The height of a crawler's sensor arm is set by hand and then clamped. This piece, fixed to the pivot block's right side, is what the arm is clamped to. Sizes from the arm's axis, mm: y to the tail, z up, and "out" from the middle plane.

- Block face: 31 out. M5 threads at (±12.5,0), 5 mm dowel at (−19.5,3), and an open 10 mm bore on the axis. The pivot pin in that bore ends 27.9 out and must be kept in.
- The arm has an M8 stud on a 50 radius. It moves from 77 to 100 degrees, measured from the tail upward. Other stops end its travel.
- A 16 mm collar on the stud bears at 41.5 out; a washer and nut clamp from outside with 6 kN.
- The arm's box reaches 41 out and sweeps over the block. Near its side the box leaves a corner free behind the axis, below a line from (5,15) to (26,32).
- Moment to hold: 30 N m.
- Wet sewer air; ten a year.

The foot sits under the arm's box and the clamped plate outside it, so they can only join where the box never passes. A bridge behind the axis does this, and from there a 5 mm plate leans forward over the stud's path.

I mill it in one piece from 6061-T6 plate and black anodise it. Foot, pilot, dowel hole and clamping face are cut in one set-up, since their places relative to each other matter.

A 3 mm long pilot enters the block's bore. It centres the slot on the arm's axis and keeps the pivot pin in. The dowel stops rotation: 30 N m over 19.7 mm is 1.5 kN, or 78 MPa in shear. Two countersunk M5 screws hold the 8 mm foot.

The slot is 8.6 mm wide, and the stud's path in it runs one degree past the travel at each end, so the stud never becomes a stop.

The part in build123d (millimetres):

```python
"""Lock quadrant. The origin is where the arm's axis meets the robot's middle plane: y runs to the tail, z is up, and "out" is -x. Its slot is longer than the arm's travel, so the stud is never a stop."""

import math
from build123d import *

SIDES = (1, -1)
CUT = Mode.SUBTRACT
CLEAR = {2: 2.4, 2.5: 2.9, 3: 3.4, 4: 4.5, 5: 5.5}
SUNK_HEAD = 2.24  # ISO 10642 head, in thread diameters
SLIP = 0.03
LEAD_IN = 0.4  # the chamfer at the mouth of a fitted hole
LIFT_ANGLE = 45
LIFT_RANGE = 23
BAR_SKEW = 2
RUN = 0.04
TRUNNION_SEAT_D = 10
BLOCK_X = 31
BLOCK_REAR = 26
LOZENGE_SUNK = 3
LOCK_R = 50
LOCK_ANGLE = 56
LOCK_SEAT_X = 38.5
LOCK_COLLAR = (8.4, 16, 3)
QUADRANT_T, QUADRANT_FOOT_T, QUADRANT_SLOT_W, QUADRANT_OVERRUN = 5, 8, 8.6, 1
QUADRANT_FRONT, QUADRANT_R, QUADRANT_BRIDGE, QUADRANT_SCREW_R = -10, 10, (-6, 31), 6.5  # its plate leans forward from a bridge behind the pivot
QUADRANT_SCREW = 12.5
QUADRANT_DOWEL_AT = (-19.5, 3)
QUADRANT_DOWEL_D = 5
QUADRANT_X = LOCK_SEAT_X + LOCK_COLLAR[2]


def polar(r, angle):
    return (r * math.cos(math.radians(angle)), r * math.sin(math.radians(angle)))


def on(point, way):
    """The place at a point whose z looks along way."""
    return Plane(point, z_dir=way).location


def belt_line(circles, grow=0.0):
    """The closed line, anticlockwise, that is tangent to circles (u, v, radius); a negative radius is a hollow."""
    circles = [(Vector(u, v), r + grow) for u, v, r in circles]
    runs = []
    for (a, ra), (b, rb) in zip(circles, circles[1:] + circles[:1]):
        turn = math.atan2((b - a).Y, (b - a).X) + math.asin((ra - rb) / (b - a).length)
        out = Vector(math.sin(turn), -math.cos(turn))
        runs.append((a + out * ra, b + out * rb, Vector(-out.Y, out.X)))
    edges = []
    for (start, end, way), (following, _, _) in zip(runs, runs[1:] + runs[:1]):
        edges.append(Edge.make_line(start, end))
        if (following - end).length > 1e-6:
            edges.append(Edge.make_tangent_arc(end, way, following))
    return Wire(edges)


def belt(circles, grow=0.0):
    return Face(belt_line(circles, grow))


def disc(d, u=0.0, v=0.0):
    return Face(Wire.make_circle(d / 2, Plane((u, v, 0))))


def arc_slot(u, v, r, start, end, width):
    """A slot along an arc about (u, v)."""
    at = lambda radius, angle: Vector(u, v) + Vector(*polar(radius, angle))
    tip = lambda angle, way: at(r, angle) + Vector(*polar(width / 2, angle + 90 * way))
    inner, outer, middle = r - width / 2, r + width / 2, (start + end) / 2
    return Face(Wire([Edge.make_three_point_arc(at(outer, start), at(outer, middle), at(outer, end)), Edge.make_three_point_arc(at(outer, end), tip(end, 1), at(inner, end)),
                      Edge.make_three_point_arc(at(inner, end), at(inner, middle), at(inner, start)), Edge.make_three_point_arc(at(inner, start), tip(start, -1), at(outer, start))]))


SIDE = Plane.YZ


def slab(plane, sketch, start, end, mode=Mode.ADD):
    """Extrudes a sketch between two distances from its plane."""
    extrude(plane.offset(start) * sketch, amount=end - start, dir=plane.z_dir, mode=mode)


def drilled(points, way, d, depth):
    """Holes from points on a face that looks along way."""
    with Locations(*[on(p, way) for p in points]):
        Cylinder(d / 2, depth, align=(Align.CENTER, Align.CENTER, Align.MAX), mode=CUT)


def lead_in(points, way, d, size=LEAD_IN):
    with Locations(*[on(p, way) for p in points]):
        Cone(d / 2, d / 2 + size, size, align=(Align.CENTER, Align.CENTER, Align.MAX), mode=CUT)


def fitted(points, way, d, depth):
    """Holes for a pin, bush, bearing or seal."""
    drilled(points, way, d, depth)
    lead_in(points, way, d)


def countersunk(points, way, d, depth):
    drilled(points, way, CLEAR[d], depth)
    with Locations(*[on(p, way) for p in points]):
        Cone(d / 2, SUNK_HEAD * d / 2, (SUNK_HEAD - 1) * d / 2, align=(Align.CENTER, Align.CENTER, Align.MAX), mode=CUT)


LOZENGE_X = BLOCK_X - LOZENGE_SUNK

(low, high), crown = QUADRANT_BRIDGE, LOCK_R - 0.5
raised, foot, outside = 180 - LIFT_ANGLE - BAR_SKEW - LOCK_ANGLE, -BLOCK_X - QUADRANT_FOOT_T, -QUADRANT_X - QUADRANT_T
sole = belt([(-QUADRANT_SCREW, 0, QUADRANT_SCREW_R), (2, -9, 6), (BLOCK_REAR - 3, -12, 3), (BLOCK_REAR, high, 0), (0, 22, -10), (*QUADRANT_DOWEL_AT, 5)])
plate = belt([(QUADRANT_SCREW + QUADRANT_SCREW_R, low, 0), (BLOCK_REAR, low, 0), (BLOCK_REAR - QUADRANT_R, crown, QUADRANT_R), (QUADRANT_FRONT, crown, QUADRANT_R), (QUADRANT_SCREW, 0, -QUADRANT_SCREW_R)])
with BuildPart() as quadrant:
    slab(SIDE, sole, foot, -BLOCK_X)
    slab(SIDE, sole & plate, -QUADRANT_X, foot)
    slab(SIDE, plate, outside, -QUADRANT_X)
    slab(SIDE, disc(TRUNNION_SEAT_D - RUN), -BLOCK_X, -LOZENGE_X)
    chamfer(quadrant.edges().group_by(Axis.X)[-1], LEAD_IN)
    slab(SIDE, arc_slot(0, 0, LOCK_R, raised - QUADRANT_OVERRUN, raised + LIFT_RANGE + QUADRANT_OVERRUN, QUADRANT_SLOT_W), outside, -QUADRANT_X, CUT)
    countersunk([(foot, s * QUADRANT_SCREW, 0) for s in SIDES], (-1, 0, 0), 5, QUADRANT_FOOT_T)
    fitted([(-BLOCK_X, *QUADRANT_DOWEL_AT)], (1, 0, 0), QUADRANT_DOWEL_D + SLIP, QUADRANT_FOOT_T)

result = quadrant.part
```
